- Carries water from the hub of a spinning disc to a nozzle post near its rim, and holds that post against the jet's recoil.
- Distances are from the disc's axis. The hub's face is at 52 mm and has a socket 8 mm deep, bored to suit.
- The nozzle post's axis is at 248 mm; the post is 40 mm across and has the same socket, facing the hub.
- Both sockets are stainless steel and will be welded round.
- The disc's two skins leave 34 mm between them.
- Water: 113 bar, 60 l/min in each spoke.
- The two jets turn the disc with 65 N m in all, at standstill. They point 20° below the disc's plane.
- Sea water inside and out; 80 a year.

A plain length of pipe does both jobs, so I look for a stock size that carries the recoil. Each jet pushes with 65 / (2 × 0.248) = 131 N in the disc's plane, and so with 131 / cos 20° = 139 N in all, square to the spoke. At the hub's face, 196 mm inward, that is 27.2 N m.

A 3/8 inch heavy pipe, 17.2 mm outside with a 3.2 mm wall, sees 65 MPa in bending there, even if the skins give no help. The water adds hoop stress, which in so thick a wall is highest at the bore: 11.3 × (17.2² + 10.8²) / (17.2² − 10.8²) = 26 MPa. 316 bears both easily, resists sea water and welds to its neighbours.

The 10.8 mm bore passes 60 l/min at 11 m/s, which costs little of 113 bar over so short a way.

Seated at the bottom of both sockets, the pipe runs from 44 to 236 mm, so it is sawn to 192 mm. The sockets align it for welding, and the ends need no machining.

The part in CadQuery (millimetres):

```python
"""Spoke, along z. Its hub end is at z = 0, which is 44 mm from the disc's axis."""

import cadquery as cq

PIPE_38 = (17.2, 3.2)
DISC_HUB_D = 104
SPOKE_SOCKET = 8
NOZZLE_R = 248
NOZZLE_POST_D = 40

SPOKE_BORE, SPOKE_START = PIPE_38[0] - 2 * PIPE_38[1], DISC_HUB_D / 2 - SPOKE_SOCKET
SPOKE_L = NOZZLE_R - NOZZLE_POST_D / 2 + SPOKE_SOCKET - SPOKE_START

result = cq.Workplane("XY").circle(PIPE_38[0] / 2).circle(SPOKE_BORE / 2).extrude(SPOKE_L)
```
